- Guards the front part of a horizontal chain and its small driving sprocket, under a machine's deck.
- Datum: the large sprocket's axis, x along the chain; heights from the deck's underside.
- Small sprocket at x 265; the chain reaches 19.5 mm from its axis. At x 72 the chain reaches 42 mm to each side.
- The chain's lowest point is 24 mm below the deck.
- Another guard covers everything behind x 70.
- Two M5 standoffs, 28 mm long, at x 122 and 158 on the centre line. The deck ends near x 172.
- A standoff 8 mm across flats comes down at (95,18).
- Arms swing below and must keep a 25 mm finger gap, so depth is scarce.
- Dust, splashes. 150 a year.

A shallow tray that narrows with the chain covers it without taking room from the arms. It is laser cut from 2 mm S235, bent up on three sides and powder coated.

Inside it is 96 mm wide at x 72 and 46 mm at its front end, which leaves about 6 mm beside the chain. It ends at x 289, 4.5 mm past the chain. The rear is open toward the other guard.

The floor hangs on the 28 mm standoffs, about 4 mm under the chain. The walls rise 26 mm and stop 2 mm short of the deck. They also stiffen the floor, which has to reach 131 mm beyond its last screw because the deck ends there.

The two front corners are clipped so that the walls bend up without meeting. A clip of 7 by 6 mm leaves a slot 9 mm wide, only 9 mm from the chain, and a fingertip can reach the sprocket. So the side walls run on to 2 mm from the front wall, and above its bend the front wall runs on by 3 mm at each end. That leaves a slit 2 mm wide, with a relief at its foot that is 4 mm high and at most 3.6 mm wide. ISO 13857 asks for 2 mm of distance behind an opening of up to 4 mm; the chain is 10 mm away. A 12 mm hole passes the neighbouring guard's standoff.

The model, in build123d:

```python
"""Chain nose. x and y are as in the brief; z = 0 is the upper face of the tray's floor, 28 mm below the deck's underside."""

from math import acos, asin, atan2, cos, degrees, pi, radians, sin, sqrt, tan
from build123d import *

CLEAR = {3: 3.4, 4: 4.5, 5: 5.5, 6: 6.6, 8: 9, 10: 11}


def polar(r, angle):
    return r * cos(radians(angle)), r * sin(radians(angle))


THIN = 2
CHAIN_P = 9.525
BIG_TEETH = 30
CAROUSEL_CHAIN = (76, 10)


def pitch_radius(teeth):
    return CHAIN_P / 2 / sin(pi / teeth)


def chain_span(links, teeth):
    span = links * CHAIN_P / 3
    for _ in range(8):
        lean = asin((pitch_radius(BIG_TEETH) - pitch_radius(teeth)) / span)
        span = (links - (BIG_TEETH + teeth) / 2 - (BIG_TEETH - teeth) * lean / pi) * CHAIN_P / 2 / cos(lean)
    return span


CAROUSEL_SPAN = chain_span(*CAROUSEL_CHAIN)
CRANK_Y = 302
CAROUSEL_Y = 55
BEVEL_X = -sqrt(CAROUSEL_SPAN ** 2 - (CRANK_Y - CAROUSEL_Y) ** 2)
CUP_CIRCLE = 97
RING_POSTS = [polar(CUP_CIRCLE, a) for a in (-52, 35, 122, 188)]
SKIRT_LEG = 70
NOSE_START = SKIRT_LEG + 2
NOSE_END = 24
NOSE_HALF = (48, 23)
NOSE_SIDE = 26
NOSE_SLIT, NOSE_RELIEF = 2, (3, 4)  # at each front corner: too narrow for a fingertip; width and height of the notch at its foot, which keeps the bends apart
NOSE_POSTS = [(122, 0), (158, 0)]
CHAIN_ANGLE = degrees(atan2(CRANK_Y - CAROUSEL_Y, BEVEL_X))


def outline(points):
    """A face through (x, y) points; a third number rounds that corner."""
    path = []
    for before, here, after in zip(points[-1:] + points[:-1], points, points[1:] + points[:1]):
        p = Vector(*here[:2])
        if len(here) < 3 or not here[2]:
            path.append([p])
            continue
        u, v = ((Vector(*q[:2]) - p).normalized() for q in (before, after))
        half = acos(u.dot(v)) / 2
        path.append([p + u * (here[2] / tan(half)), p + (u + v).normalized() * (here[2] / sin(half) - here[2]), p + v * (here[2] / tan(half))])
    edges = []
    for corner, following in zip(path, path[1:] + path[:1]):
        if len(corner) == 3:
            edges.append(Edge.make_three_point_arc(*corner))
        if (following[0] - corner[-1]).length > 1e-6:
            edges.append(Edge.make_line(corner[-1], following[0]))
    return Face(Wire(edges))


def folded(points, t, r=None):
    """The section of a strip whose one skin runs through the points; its metal lies to the left, its bends have the radius r inside, or t."""
    r = r or t
    ways = [(Vector(*b) - Vector(*a)).normalized() for a, b in zip(points, points[1:])]
    skin, other = [], []
    for k, p in enumerate(points):
        u, v = ways[max(k - 1, 0)], ways[min(k, len(ways) - 1)]
        left = Vector(-u.Y - v.Y, u.X + v.X) / (1 + u.dot(v))
        turn = u.cross(v).Z
        radii = (0, 0) if abs(turn) < 1e-9 else (r + t, r) if turn > 0 else (r, r + t)
        skin.append((*p, radii[0]))
        other.append((p[0] + t * left.X, p[1] + t * left.Y, radii[1]))
    return outline(skin + other[::-1])


def holes(places, d):
    """Round holes in the sketch that is being drawn."""
    with Locations(*places):
        Circle(d / 2, mode=Mode.SUBTRACT)


Z = Vector(0, 0, 1)

end = CAROUSEL_SPAN + NOSE_END
corners = [Vector(NOSE_START, -NOSE_HALF[0]), Vector(end - NOSE_SLIT, -NOSE_HALF[1]), Vector(end, NOSE_RELIEF[0] - NOSE_HALF[1])]
corners += [Vector(p.X, -p.Y) for p in corners[::-1]]
inward = lambda a, b: Z.cross(b - a).normalized()
walls = [(corners[k], corners[k + 1]) for k in (0, 2, 4)]
with BuildPart() as nose:
    with BuildSketch():
        add(outline([tuple(p + inward(a, b) * THIN)[:2] for a, b in walls for p in (a, b)]))
        holes(NOSE_POSTS, CLEAR[5])
        holes([Vector(*RING_POSTS[2]).rotate(Axis.Z, -CHAIN_ANGLE)], 12)  # passes the neighbouring guard's standoff
    extrude(amount=-THIN)
    for a, b in walls:
        with BuildSketch(Plane(a, -inward(a, b), a - b)):
            add(folded([(0, NOSE_SIDE), (0, 0), (-THIN - 0.5, 0)], THIN))
        extrude(amount=-(b - a).length)
    with Locations((end, 0, NOSE_SIDE)):  # above its bend, the front wall runs on to the side walls
        Box(THIN, 2 * NOSE_HALF[1], NOSE_SIDE - NOSE_RELIEF[1], align=(Align.MIN, Align.CENTER, Align.MAX))

result = nose.part
```
